- Friction face between a steel gripper jaw and the end of a card tray full of drink cans.
- Datum: the jaw's lower edge, Z = 0, and its middle, Y = 0.
- Jaw: flat and painted from Z = 0 to 49 mm, then it bends away. It is 240 mm wide. The facing is glued to it.
- Tray end: card, 272 mm wide, covering the jaw's whole flat.
- The jaw presses with 150 N. If the vacuum is lost, two opposite jaws must hold the 88 N tray by friction.
- Thickness counts against the gap between trays on the pallet: 3 mm at most.
- Sticky drink, damp air, 0 to 40 °C, one grip every 8 s.
- 800 a year.

Two jaws at 150 N have to hold 88 N, so the friction coefficient must be at least 88 / 300 = 0.29. Painted steel on damp card is doubtful there; rubber gives more. NBR also stands drink and the traces of oil in exhaust air.

The piece is 236 x 46 mm. It stays 2 mm inside the jaw's sides and 1 mm above its lower edge, so that nothing catches and peels it off, and ends at Z = 47, below the bend, where glue would be strained. Over this area 150 N is only 0.014 MPa, which does not crush the card.

A thickness of 2 mm evens out small dents in the card and costs little of the gap between trays. The corners are rounded by 3 mm, as square ones lift first.

It is cut flat from sheet by laser, which needs no tool and lets the size change with the tray.

The model, in FreeCAD:

```python
"""Jaw facing, drawn where it sits on the gripper: the jaw's lower edge, Z = 0 in the brief, is at Z = -534 here. X points from the tray to the jaw."""

import FreeCAD as App
import Part
from FreeCAD import Vector


def oblong(u0, v0, u1, v1, r=0):
    return u0, v0, u1, v1, r


TRAY = (405, 272, 66, 3)
FACING, FACING_PLAN = 2, oblong(-118, -533, 118, -487, 3)  # rubber on the jaws


def prism(outline, x, height):
    u0, v0, u1, v1, r = outline
    block = Part.makeBox(height, u1 - u0, v1 - v0, Vector(x, u0, v0))
    corners = [e for e in block.Edges if e.BoundBox.XLength > height / 2 and abs(e.Length - height) < 1e-6]
    return block.makeFillet(r, corners) if r else block


FACING_AT = TRAY[0] / 2

rubber = prism(FACING_PLAN, FACING_AT, FACING)

result = rubber
Part.show(result)
```
